Closes the rear window of a robot's base and carries what is plugged in there. The window is 152 square with 16 mm corners. Round it are four M5 threads on a 160 square, and the raw cast face reaches 89 above the window's centre and 91 to each side. Sponge, 2 mm when squeezed, lies between.

It carries two round sockets, mounted from behind with M3 threads in their flanges:
- power: flange 50.8 square, screws on a 39.7 square, shell 44.4 across;
- signals: flange 44.5, screws on 34.9, shell 38.1.

Inside, it also holds a battery board of 96 x 40, with 3.2 mm holes on 86 x 30, on M3 posts with studs 6 long. A motor is changed through this window, so everything must come away with four screws. Expect spatter and dust. 400 a year.

A flat plate does all of this, so it is cut by laser from 5052 aluminium, drilled and tapped in a jig, tumbled and painted. At 176 square it covers the window by 12 on every side, which leaves room for the sponge and for the screws at ±80.

It is 6 thick because the board's posts screw into it: M3 then has two diameters of thread and no nuts are needed.

The sockets sit side by side in the lower half, 60 apart, in holes of 45 and 39. Their flanges clear each other by 12. The board takes the upper half, about 13 above the larger flange. Sockets and board all lie inside the 152 window, so the whole panel lifts straight out.

The power socket carries the motors' 200 V, and paint and sponge part the plate from the earthed base. Painted all over, it would have no sure earth. So its outside is masked before painting, under the screws' heads: 10 across at the four M5 holes, and 7 across at the sockets' eight M3 holes. Sponge alone can't keep the M5 screws tight, so a steel ring, 10 across and 2 thick, must lie in the sponge round each of them. The model still lacks these rings. The sponge's designer is asked for holes of 9.5 there, which grip the rings when the panel is off; 7 of sponge is left between each ring and the window. The screws then earth the plate and both shells, and this path is measured on every robot.

CAD program (OpenSCAD, mm):

```openscad
// Connector panel.

$fn = 96;

eps = 0.1;
SIDES = [-1, 1];  // toward -x or -y, then toward +x or +y

PANEL_T = 6;
PANEL_SIZE = 176;
PANEL_R = 5;
PANEL_HOLE_D = 5.5;
PANEL_HOLE_AT = 80;

SOCKETS = [[39.7, 44.4], [34.9, 38.1]];  // square of the screws, thread of the shell
SOCKET_HOLE_D = 3.4;
SOCKET_X = 30;
SOCKET_Y = -26;

BOARD_Y = 32;
BOARD_HOLES = [43, 15];
STANDOFF_TAP_D = 3;

module hole(d) {
    translate([0, 0, -eps])
        cylinder(d = d, h = PANEL_T + 2 * eps);
}

// Four holes, x and y away from the centre
module four_holes(x, y, d) {
    for (i = SIDES, j = SIDES)
        translate([i * x, j * y, 0])
            hole(d);
}

module socket_holes(square, thread) {
    hole(round(thread + 0.6));
    // bare of paint outside, 7 across, to earth the shells
    four_holes(square / 2, square / 2, SOCKET_HOLE_D);
}

module panel() {
    difference() {
        linear_extrude(PANEL_T)
            offset(r = PANEL_R)
                square(PANEL_SIZE - 2 * PANEL_R, center = true);

        // bare of paint outside, 10 across, for the earth
        four_holes(PANEL_HOLE_AT, PANEL_HOLE_AT, PANEL_HOLE_D);

        for (i = [0, 1])
            translate([SIDES[i] * SOCKET_X, SOCKET_Y, 0])
                socket_holes(SOCKETS[i][0], SOCKETS[i][1]);

        translate([0, BOARD_Y, 0])
            four_holes(BOARD_HOLES[0], BOARD_HOLES[1], STANDOFF_TAP_D);
    }
}

panel();
```
